Please draw the front half of the short link between the red robot's torso and its flat arm. The rear half meets it on a seam through the stem's axis. Datum: that axis at the torso's side; x outward, y up.

Torso side: a 10.3 mm bore through a 2 mm wall, then room for a flange 14.6 across and 1.9 thick, a 10 x 1.5 O-ring at x = -5.3, and a second 10.3 bearing from x = -10.6 to -12. The link turns there by hand.

Arm side: a 7 mm journal at (24, 1), square to the seam, with two 7 x 1.5 O-rings side by side that need a seat of 9.3 mm. The arm's covers leave a slot 11.2 wide. The next link starts 8.6 from the journal, and the arm moves from 70° down to 15° up.

A knock on the fist can bend the stem with 2.2 N m. Gunmetal finish, 120,000 a year.

The stem decides the strength. At 10 mm outside and 5 mm inside, the joined stem has a section modulus of 92 mm³, so 2.2 N m gives 24 MPa, which ABS can take as a knock but not as a lasting load. A rib ties the stem to the link's outer face. The stem's 14 mm flange sits behind the torso's wall and keeps the arm from being pulled out.

Each half is 5.4 mm thick, which leaves 0.2 mm a side in the slot, and hollow behind a 1.6 mm wall. The eye has a 7.5 mm bore with a chamber in the middle, half of it in each link half, where the two rings are trapped and squeezed. The outer end is rounded to turn within 7.8 mm of the journal, clear of the next link.

Two pegs line up the halves for cementing. It is moulded in a two-half mould, then sprayed with the joining faces masked.

The model, in FreeCAD:

```python
"""Shoulder link front. The torso's side is x = 41 here, so take off 41 for the brief's x; the stem's axis is y = 0 and the seam z = 0."""

import FreeCAD as App
import Part
from FreeCAD import Vector
from math import copysign, cos, radians, tan

wall = 1.6
draft = 1  # degrees, on outer faces
rib_draft = 0.6  # degrees, on ribs, bosses and bores
boss_d = 4.8
peg_d = 2.4
ring_room = 1.15
ring_pitch = 1.9
journal_r = 3.5
ring_seat_r = journal_r + ring_room
stem_r = 5
stem_bore_r = 2.5
stem_length = 12.5
stem_wall = 2
eye_r = 6.2
red_side = 41
lift_at = (65, 1)
link_t = 5.4


def oblong(x0, x1, y0, y1, r=0):
    return [(x0, y0, r), (x1, y0, r), (x1, y1, r), (x0, y1, r)]


def corners(outline):
    """Each corner, counter-clockwise, with the directions into and out of it and its radius."""
    at = [Vector(x, y, 0) for x, y, r in outline]
    return [(p, (p - at[i - 1]).normalize(), (at[(i + 1) % len(at)] - p).normalize(), outline[i][2]) for i, p in enumerate(at)]


def inset(outline, by):
    moved = []
    for p, a, b, r in corners(outline):
        q = p + Vector(-a.y - b.y, a.x + b.x, 0) * (by / (1 + a.dot(b)))
        moved.append((q.x, q.y, r and max(r - by * copysign(1, a.cross(b).z), 0.15)))
    return moved


def contour(outline, z=0):
    ends = []
    for p, a, b, r in corners(outline):
        p, half = p + Vector(0, 0, z), a.getAngle(b) / 2
        reach = r * tan(half)
        ends.append((p - a * reach, p + (b - a).normalize() * (r / cos(half) - r), p + b * reach) if r else (p,))
    edges = []
    for here, there in zip(ends, [*ends[1:], ends[0]]):
        if len(here) > 1:
            edges.append(Part.Arc(*here).toShape())
        edges.append(Part.makeLine(here[-1], there[0]))
    return Part.Wire(edges)


def pad(outline, height, bevel=0, lean=draft):
    """An extrusion from z = 0 that leans in by its draft; its far edge is bevelled in by bevel."""
    slope = tan(radians(lean))
    levels = [(0, 0), (slope * (height - bevel), height - bevel)]
    if bevel:
        levels.append((levels[1][0] + bevel, height))
    return Part.makeLoft([contour(inset(outline, by), z) for by, z in levels], True, True)


def fin(outline, height):
    """A rib that has this outline at its tip z = 0 and thickens toward its root."""
    return pad(outline, height, lean=-rib_draft)


def turned(points, axis=Vector(0, 0, 1), angle=360):
    """A revolve of the outline about an axis through the origin."""
    face = Part.Face(Part.makePolygon(points + points[:1]))
    return face.revolve(Vector(0, 0, 0), axis, angle)


def post(d, height, at):
    """A round boss of diameter d at z = 0, thicker toward its root."""
    return Part.makeCone(d / 2, d / 2 + height * tan(radians(rib_draft)), height, Vector(*at, 0))


def peg(at):
    profile = [(0, 0), (peg_d / 2, 0), (peg_d / 2, -1.4), (peg_d / 2 - 0.3, -1.8), (0, -1.8)]
    return turned([Vector(r, 0, z) for r, z in profile]).translated(Vector(*at, 0))


def stem(x):
    """Half of the shoulder stem that the torso shells trap, before its bore; x is the torso's side."""
    profile = [(0, 1.5), (stem_r, 1.5), (stem_r, -stem_wall - 0.2), (stem_r + 2, -stem_wall - 0.25), (stem_r + 2, -3.7), (stem_r, -3.75),
        (stem_r, 0.5 - stem_length), (stem_r - 0.5, -stem_length), (0, -stem_length)]
    return turned([Vector(x + along, r, 0) for r, along in profile], Vector(1, 0, 0), 180)


def eye_bore(half, rings=2):
    """The bore of a link's eye, with the chamber for its friction rings."""
    r, room = journal_r + 0.2, rings * ring_pitch / 2
    profile = [(0, -half), (r + 0.15, -half), (r + 0.05, -room), (ring_seat_r, -room), (ring_seat_r, room), (r + 0.05, room), (r + 0.15, half), (0, half)]
    return turned([Vector(x, 0, z) for x, z in profile])


red_link = [(red_side + 0.3, -9.6, 1), (52, -8.7, 25), (71.6, -4.6, 5.5), (71.6, 6.6, 4), (63, 9.6, 8), (red_side + 0.3, 9.6, 1)]
places = [(52, 4), (52, -3.5)]

# hollow link with its eye
half = pad(red_link, link_t, 0.7)
half = half.cut(pad(inset(red_link, wall), link_t - wall))
half = half.fuse(post(2 * eye_r - 0.6, link_t - 1, lift_at))
half = half.cut(eye_bore(link_t + 1).translated(Vector(*lift_at, 0)))

# bosses and their pegs
for at in places:
    half = half.fuse(post(boss_d - 0.4, link_t - 1.2, at))
    half = half.fuse(peg(at))

half = half.fuse(stem(red_side))
half = half.fuse(fin(oblong(red_side + 1, red_side + 7, -4, 4), link_t - 1))  # ties the stem to the link's face

# bore through the stem and the rib
bore = Part.makeCylinder(stem_bore_r, stem_length + 9, Vector(red_side + 8, 0, 0), Vector(-1, 0, 0))
half = half.cut(bore)

result = half.removeSplitter()
Part.show(result)
```
